Each slot of a motor stator needs a closure that keeps the wires from creeping out through the slot's mouth towards the rotor.

- Slot: 180 mm long, with a mouth 3 mm wide. Behind the mouth's lips the slot has an insulating liner on both flanks and the floor, which sticks out 4 mm at each end.
- Free width between the liner's faces: 4.77 mm at the lips, growing by 0.175 mm per mm of depth
- Wires: sixty of 1.06 mm, which need nearly all the depth
- It goes in endwise after winding and is then impregnated with resin.
- Insulation: class F, fed from a DC bus of up to 750 V; no bare path from wire to iron at the liner's edges
- Quantity: 72,000 a year

A flat strip would close the mouth but leave a path to the iron at each edge of the liner. This wedge is a U-shaped cap instead. Its 0.5 mm back lies behind the lips and its legs reach 5 mm down inside the liner, so any path to the iron has to run round that overlap.

The back is about 4.7 mm wide against a 3 mm mouth, so it can't pass through. The legs follow the slot's flanks, with 0.02 mm of play to the liner. A thicker solid wedge would take depth from the copper.

The material is a class F laminate of aramid and polyester, formed as a long profile and cut to 188 mm, flush with the liner at both ends. At 72,000 a year a cut with no further work matters. Resin fixes it in place.

The model, in CadQuery:

```python
"""Slot wedge. A cap over the wires, inside the liner and behind the teeth's lips; built about the motor's axis."""

import math
import cadquery as cq

STACK_L = 180  # 360 sheets of 0.5
SLOTS = 36
TOOTH_W = 5.4
SLOT_FROM_R = 64.5
SLOT_ANGLE = 360 / SLOTS
LINER_T, LINER_PLAY, LINER_CUFF = 0.5, 0.05, 4
WEDGE_LEG, FILM_PLAY = 5, 0.02  # the wedge is a cap of the same film, whose legs lap the liner


def flank(r, inset):
    """Half the width of the room so far inside a slot's flanks, at radius r; the teeth have parallel flanks."""
    half_angle = math.radians(SLOT_ANGLE / 2)
    return r * math.tan(half_angle) - (TOOTH_W / 2 + inset) / math.cos(half_angle)


def inside_films(count):
    """How far from the iron the room inside so many layers of film begins."""
    return LINER_PLAY + count * (LINER_T + FILM_PLAY)


outside, inside = inside_films(1), inside_films(1) + LINER_T
start = SLOT_FROM_R + LINER_PLAY
end = start + WEDGE_LEG

# Upper half of the cap, from its back along the leg and back inside
half = [
    (start, flank(start, outside)),
    (end, flank(end, outside)),
    (end, flank(end, inside)),
    (start + LINER_T, flank(start + LINER_T, inside)),
]

wedge = (
    cq.Workplane("XY")
    .polyline([*half, *[(x, -y) for x, y in half[::-1]]])
    .close()
    .extrude(STACK_L + 2 * LINER_CUFF)
)

result = wedge
```
